One of two upright supports for a motorised lid's hinge shaft. It also stops the lid at 110° open.

Datum: hinge axis; x forward, z up, y from the machine's middle.
- Bush: Ø14, 12 long, with a flange on the outer side. Radial load up to 560 N, when the lid is driven against its stop. Its place sets a worm drive's centre distance.
- Room: y 63 to 76.3.
- Deck ledge: top at z −24, edge at y 72.5, foot at z −29. From below come M4 screws at x −26 and 12, and Ø4 dowels, standing 5 proud, at x −17 and 3; all at y 67.5.
- Sheet covers close round it: inner faces at x −37 and 21. Above, the front one rests along a line 19.8 from the axis that rises 24° forward, and the rear one laps over its edge, 1.2 further out. The front one needs an M3 thread at y 69, z 18.
- Stop: a Ø6 pin on the lid arm, 13.5 from the axis, straight ahead when shut. It reaches in to y 70.3 and pushes with up to 467 N.

Make 150 a year.

The shaft's place decides how the worm meshes, so bush bore and dowel holes should come from one machined piece. I mill it from 12 mm of 6061-T6 aluminium, as thick as the bush is long.

Its outline follows the covers, so they need no frame of their own. A step underneath sits on the ledge, and a 2 mm lip outside it hides the ledge's edge. Screws clamp and dowels locate.

The stop is the end of a curved slot round the bush, 6.4 mm wide. The centre of its end lies at 109.2°; the 0.2 mm play beside the pin adds the last 0.8°. The pin enters 4.7 mm deep, so 467 N press with 467/(6 × 4.7) = 17 MPa. The slot starts at −3° and leaves the pin free when the lid is shut.

The slot leaves 3.3 mm of metal to the bush's bore and 3.1 mm to the sloping top edge. These are the thinnest places round the stop.

The part in FreeCAD (millimetres):

```python
"""Far hinge plate. Here x runs from the machine's rear and z from the bench: the hinge axis lies at x 40, z 120."""

import math
import FreeCAD as App
import Part
from FreeCAD import Vector

UP = (0, 0, 1)
REAR = (-1, 0, 0)
PITCH = {2: 0.4, 3: 0.5, 4: 0.7, 5: 0.8, 6: 1.0}
SHEET, THIN_SHEET = 1.5, 1.0
PIN_GRIP = 0.02  # the dowels are pressed into the deck; their holes in this plate are reamed so much over size, to slip on


class Holes:
    """Like holes: plain, flat (bottomed), tap, ream or bore; their mouths, the way into the metal and the depth at full size."""

    def __init__(self, kind, d, at, way, depth, blind=False):
        self.kind = kind
        self.d = d
        self.at = at
        self.way = way
        self.depth = depth
        self.blind = blind

    @property
    def lead(self):
        return PITCH[self.d]

    @property
    def pilot(self):
        """The drill that comes first."""
        return round({"plain": self.d, "flat": self.d, "ream": round(self.d, 1) - 0.25 + 0.05 * (self.d < 13), "bore": self.d - 0.6}.get(self.kind) or self.d - self.lead, 2)

    @property
    def pilot_depth(self):
        return self.depth + self.blind * ({"plain": 0.01, "ream": 0.7}.get(self.kind) or 2 * self.lead)


FOOT_H = 8
PILLAR_L = 80
FLOOR = FOOT_H + SHEET
UNDER_RIM = FLOOR + PILLAR_L
BASE_TOP = UNDER_RIM + SHEET
HINGE_X, HINGE_Z, LID_RANGE = 40, 120, 110
LEDGE_TOP, LEDGE_Y = BASE_TOP + 5, 72.5  # carries the hinge plates
SLOPE = 24
FRONT_COVER_OFF = 20.8
HOUSING_X = (2, 62)
PLATE_Y, PLATE_T = 63, 12
HOUSING_HALF = PLATE_Y + PLATE_T
PLATE_SCREWS, PLATE_DOWELS = ([(x, 67.5) for x in xs] for xs in ((14, 52), (23, 43)))  # the dowels fix the centre distance of the worm drive
PLATE_DOWEL = 4, 10
FRONT_COVER_SCREW_Z = 138
BUSH_D = 14
SLOT_R = 13.5  # middle line of the slot round the bush, for the open stop
OPEN_PIN, OPEN_SLOT = (6, 12), 6.4


def drill(shape, *tables):
    for holes in tables:
        way = Vector(*holes.way)
        for p in holes.at:
            mouth = Vector(*p)
            shape = shape.cut(Part.makeCylinder(holes.d / 2, holes.depth, mouth, way))
            if holes.blind:
                shape = shape.cut(Part.makeCylinder(holes.pilot / 2, holes.pilot_depth, mouth, way))
                shape = shape.cut(Part.makeCone(holes.pilot / 2, 0, 0.3 * holes.pilot, mouth + way * holes.pilot_depth, way))
    return shape


def slope_z(x, off):
    """Height at x of the line at SLOPE that passes the hinge axis at the given distance."""
    return HINGE_Z + off / math.cos(math.radians(SLOPE)) + (x - HINGE_X) * math.tan(math.radians(SLOPE))


def hinge_plate_holes(s):
    return [Holes("tap", 4, [(x, s * y, LEDGE_TOP) for x, y in PLATE_SCREWS], UP, 10.5, blind=True),
            Holes("ream", PLATE_DOWEL[0] + PIN_GRIP, [(x, s * y, LEDGE_TOP) for x, y in PLATE_DOWELS], UP, 6, blind=True),
            Holes("tap", 3, [(HOUSING_X[1] - THIN_SHEET, s * (PLATE_Y + PLATE_T / 2), FRONT_COVER_SCREW_Z)], REAR, 6.5, blind=True),
            Holes("ream", BUSH_D, [(HINGE_X, s * PLATE_Y, HINGE_Z)], (0, s, 0), PLATE_T)]


def hinge_slot(width, start, stop):  # round the hinge axis, between two lid angles
    axis = Vector(HINGE_X, HOUSING_HALF, HINGE_Z)

    def polar(r, angle):
        a = math.radians(angle)
        return Vector(r * math.cos(a), 0, r * math.sin(a))

    inner, outer, middle = SLOT_R - width / 2, SLOT_R + width / 2, (start + stop) / 2
    a, b = axis + polar(outer, start), axis + polar(outer, stop)
    c, d = axis + polar(inner, stop), axis + polar(inner, start)
    stop_end = axis + polar(SLOT_R, stop) + polar(width / 2, stop + 90)
    start_end = axis + polar(SLOT_R, start) + polar(width / 2, start - 90)
    arcs = [Part.Arc(a, axis + polar(outer, middle), b),
            Part.Arc(b, stop_end, c),
            Part.Arc(c, axis + polar(inner, middle), d),
            Part.Arc(d, start_end, a)]
    return Part.Face(Part.Wire([arc.toShape() for arc in arcs]))


def hinge_plate(slot):
    rear, front, off = HOUSING_X[0] + THIN_SHEET, HOUSING_X[1] - THIN_SHEET, FRONT_COVER_OFF - THIN_SHEET
    corners = [(rear, BASE_TOP + 0.2), (front, BASE_TOP + 0.2), (front, slope_z(front, off)), (rear, slope_z(rear, off))]
    outline = Part.makePolygon([Vector(x, HOUSING_HALF, z) for x, z in corners + corners[:1]])
    thickness = Vector(0, -PLATE_T, 0)
    plate = Part.Face(outline).extrude(thickness)
    top_corners = [e for e in plate.Edges
                   if abs(e.CenterOfMass.y - (PLATE_Y + PLATE_T / 2)) < 0.1 and e.CenterOfMass.z > HINGE_Z]
    plate = plate.makeFillet(2.5, top_corners)
    plate = plate.cut(slot.extrude(thickness))
    plate = plate.cut(Part.makeBox(HOUSING_X[1], LEDGE_Y + 0.5 - PLATE_Y, LEDGE_TOP - BASE_TOP, Vector(0, PLATE_Y, BASE_TOP)))
    return drill(plate, *hinge_plate_holes(1)).removeSplitter()


play = math.degrees((OPEN_SLOT - OPEN_PIN[0]) / 2 / SLOT_R)

result = hinge_plate(hinge_slot(OPEN_SLOT, -3, LID_RANGE - play))
Part.show(result)
```
